If a chain is set too short or the carriage is thrown upward, it could leave the top of its forklift mast. A fixed stop has to catch it.

Datum: the corner where the mast stage's side wall meets the rear face of its track. Count u to the rear and v outward from the wall. The track is 26 wide.

The carriage carries a screw head of 18 diameter, centred at v 39.5. It reaches back to u 9.4 and comes up from below. The carriage's own plate passes 2.5 ahead of the track's rear face. The stop must catch the head's upper side.

At the relief pressure the chain can pull the carriage upward with 41 kN. The same piece gives a landing for the end of a height sensor's wire, at u 55, v 45. Quantity: 300 a year.

I use a block of S355 flat bar, 60 x 50 mm and 25 mm high, sawn, drilled and tapped, welded into the corner between wall and track, and painted. The flat underside catches the screw head as sawn. A plain block would have nothing to fasten the sensor wire's end to, and the sensor's spring would pull the wire away. So the underside has a tapped hole M4, 10 mm deep, at u 55, v 45, which is plugged during painting. The sensor has to be ordered with an M4 stud on its wire's end.

The sensor wire's end sets the plan size: 60 mm to the rear and 50 mm outward each leave 5 mm beyond it. The block's front lies flush with the track's rear face, so the carriage's plate passes 2.5 mm ahead while the screw head still overlaps the block by 9.4 mm.

Height follows from bending. Held at the wall alone, the block sees 41 kN × 39.5 mm / 6,250 mm³ = 259 MPa, where the steel yields at about 345. The weld to the track relieves it further. That is acceptable for a stop that normal lifting never touches.

The model, in build123d:

```python
"""Carriage stop. The origin is the middle of its underside; x runs forward, y outward and z up, so u = 30 - x and v = y + 25."""

import cmath
import math
from build123d import *

VIA = "via"  # marks a point that lies on an arc between its neighbours
UP, DOWN, FRONT, LEFT = (0, 0, 1), (0, 0, -1), (1, 0, 0), (0, 1, 0)
PITCH = {4: 0.7}
CARRIAGE_STOP = (60, 50, 25)
WIRE_END = (-25, 20)  # the height sensor's wire, at u 55, v 45


def trace(corners, closed=False):
    """Straights and arcs (start, heading, length, curvature) through corners (x, y), (x, y, radius) or (x, y, VIA)."""
    z, stops = [complex(*c[:2]) for c in corners], []
    for k, corner in enumerate(corners):
        a, b, c = z[k - 1], z[k], z[(k + 1) % len(z)]
        if len(corner) == 2:
            stops.append((b, 1, 0, 0))
            continue
        turn = cmath.phase((c - b) / (b - a))
        if corner[2] == VIA:
            curve = 2 * math.sin(turn) / abs(c - a)
            stops.append((a, (c - a) / abs(c - a) * cmath.exp(-1j * turn), 2 * turn / curve, curve))
        else:
            heading = (b - a) / abs(b - a)
            stops.append((b - heading * corner[2] * math.tan(abs(turn) / 2), heading, corner[2] * abs(turn), math.copysign(1 / corner[2], turn)))
    runs = []
    for stop, after in zip(stops, stops[1:] + stops[:1] * closed):
        here = spot(stop, stop[2])
        runs += [stop] * (stop[2] > 0)
        if abs(after[0] - here) > 1e-6:
            runs.append((here, (after[0] - here) / abs(after[0] - here), abs(after[0] - here), 0))
    return runs


def spot(run, s, inset=0):
    """The point s along a run, inset to its right."""
    start, heading, _, curve = run
    swing = cmath.exp(1j * curve * s)
    return start + heading * ((swing - 1) / (1j * curve) if curve else s) - 1j * heading * swing * inset


def curves(runs, inset=0, first=0, last=math.inf):
    edges, behind = [], 0
    for run in runs:
        a, b = max(first - behind, 0), min(last - behind, run[2])
        if b - a > 1e-6:
            p, m, q = ((v.real, v.imag) for v in (spot(run, s, inset) for s in (a, (a + b) / 2, b)))
            edges.append(Edge.make_three_point_arc(p, m, q) if run[3] else Edge.make_line(p, q))
        behind += run[2]
    return edges


def facing_up(edges):
    face = Face(Wire(edges))
    if face.normal_at().Z > 0:
        return face
    back = lambda e: Edge.make_line(e @ 1, e @ 0) if e.geom_type == GeomType.LINE else Edge.make_three_point_arc(e @ 1, e @ 0.5, e @ 0)
    return Face(Wire([back(e) for e in face.outer_wire().order_edges()[::-1]]))


def outline(corners, inset=0):
    """A sketch through corners. One that is inset runs clockwise and has every corner rounded."""
    return facing_up(curves(trace(corners, True), inset))


def rect(x0, x1, y0, y1, r=0):
    return outline([(x, y, r) if r else (x, y) for x, y in ((x0, y0), (x1, y0), (x1, y1), (x0, y1))])


def pad(centre, size, r=0):
    return rect(centre[0] - size[0] / 2, centre[0] + size[0] / 2, centre[1] - size[1] / 2, centre[1] + size[1] / 2, r)


def level(z):
    return Pos(0, 0, z)


def boss(sketch, low, high, plane=Location(), **how):
    """Extrudes a sketch between two heights over its plane."""
    extrude(plane * level(low) * sketch, high - low, **how)


def at(point, way=UP, x=None):
    """A place whose z axis points along way."""
    return Plane(tuple(point), x_dir=x or (LEFT if abs(way[0]) > 0.9 else FRONT), z_dir=way).location


def holes(d, points, way=UP, depth=None):
    """Holes in faces that look along way; without a depth they go right through."""
    with Locations(*[at((*p, 0)[:3], way) for p in points]):
        Hole(d / 2, depth)


def tapped(d, points, way, depth, pitch=None):
    """Blind tapped holes, drilled three pitches deeper than their thread."""
    pitch = pitch or PITCH[d]
    holes(d, points, way, depth)
    holes(round(d - pitch + 0.01, 1), points, way, depth + 3 * pitch)


def flat_bar(w, h, length):
    with BuildPart() as p:
        boss(pad((0, 0), (w, h)), 0, length)
    return p.part


def make_carriage_stop():
    with BuildPart() as p:
        add(flat_bar(*CARRIAGE_STOP))
        tapped(4, [WIRE_END], DOWN, 10)  # plugged during painting
    return p.part


result = make_carriage_stop()
```
